In a drone's direct-drive motor the magnets turn the propeller through the motor's lid, and the shaft has to hold lid and bearings together against 118 N of lift at 6,000 rpm, in damp air with pesticide. Upward from the lower bearing's bottom face, the stack is a bearing of 8 mm bore to 6 mm, a loose spacer to 16.5 mm, a second such bearing to 22.5 mm, and the lid, bored 8 mm, to 31 mm; above it the propeller's hub has a recess of 12.1 mm and 2.5 mm depth to be centred, and from below an M5 x 10 screw with a 1 mm washer is to clamp the whole stack. 2,400 a year.

Torque goes from magnets to lid to propeller, so this shaft carries no drive torque, but mainly the pull and the clamp. Round the M5 thread it has 30 mm² of metal, and 118 N gives just 4 MPa. The clamp weighs more: tightened to 3 N m, the screw pulls with about 3 N m / (0.2 x 5 mm) = 3 kN. Together they give about 100 MPa, half of the 200 MPa or so at which 303 yields. The bearings set the diameter, not strength. Stainless 303 resists the damp and turns freely.

Journal, press seat and head are cut in one chucking, so they share one axis. The journal is 8.005 mm for a light fit in the bearings. The seat above is 8.03 mm, to press into the lid.

The head is 12 mm across and 2 mm high. Its underside holds the lid down against lift, and its rim centres the propeller's hub with 0.5 mm left above.

The foot ends 0.5 mm short of the lower bearing's face. The washer therefore bears on the inner ring, and the screw clamps rings, spacer and lid without loading the balls. The thread is 10 mm deep.

The model, in CadQuery:

```python
"""Motor shaft. Its head takes the thrust and centres the blade yoke, which is the propeller's hub; the bell is the motor's lid.
Z runs upward, and the lower bearing's bottom face lies at z = 8."""

import cadquery as cq

M5_CORE = 4.2
EDGE = 0.5  # lead-in chamfer
POD_DECK = 10
BELL_TOP = 39
BASE_SPIGOT = 2
STATOR_Z = 15.5
STATOR_H = 15
STATOR_TOP = STATOR_Z + STATOR_H
BEARING = (8, 19, 6)  # 698-2RS
JOURNAL = BEARING[0] + 0.005
BEARING_Z = (POD_DECK - BASE_SPIGOT, STATOR_TOP - BEARING[2])
SHAFT_D, SHAFT_PRESS, SHAFT_HEAD_D, SHAFT_HEAD_H, SHAFT_TAP = 8, 0.03, 12, 2, 10
SHAFT_FOOT = BEARING_Z[0] + 0.5  # it ends short, so that its screw clamps both inner rings and the spacer against the bell


def half_section(outside):
    """The section of a round piece about Z, from (diameter, z) steps that run upward."""
    steps = [(0, outside[0][1]), *outside, (0, outside[-1][1])]
    return cq.Workplane("XZ").polyline([(d / 2, z) for d, z in steps]).close()


def drilled(at, along, d, depth, core=None, thread=0):
    """The room of a hole with its drill point; a tapped hole is d wide for the length of its thread, then core wide."""
    tip = core or d
    steps = [(d, -1), (d, thread), (core, thread)] if core else [(d, -1)]
    hole = half_section([*steps, (tip, depth), (0.001, depth + 0.3 * tip)]).revolve(360, (0, 0, 0), (0, 1, 0))
    return cq.Workplane(obj=hole.val().moved(cq.Location(cq.Plane(origin=at, normal=along))))


SHAFT_OUTSIDE = [(SHAFT_D - 2 * EDGE, SHAFT_FOOT), (JOURNAL, SHAFT_FOOT + EDGE), (JOURNAL, STATOR_TOP), (SHAFT_D + SHAFT_PRESS, STATOR_TOP + EDGE), (SHAFT_D + SHAFT_PRESS, BELL_TOP),
                 (SHAFT_HEAD_D, BELL_TOP), (SHAFT_HEAD_D, BELL_TOP + SHAFT_HEAD_H - EDGE), (SHAFT_HEAD_D - 2 * EDGE, BELL_TOP + SHAFT_HEAD_H)]

shaft = (
    half_section(SHAFT_OUTSIDE)
    .revolve(360, (0, 0, 0), (0, 1, 0))
    .cut(drilled((0, 0, SHAFT_FOOT), (0, 0, 1), 5, SHAFT_TAP + 3, M5_CORE, SHAFT_TAP))
)

result = shaft
```
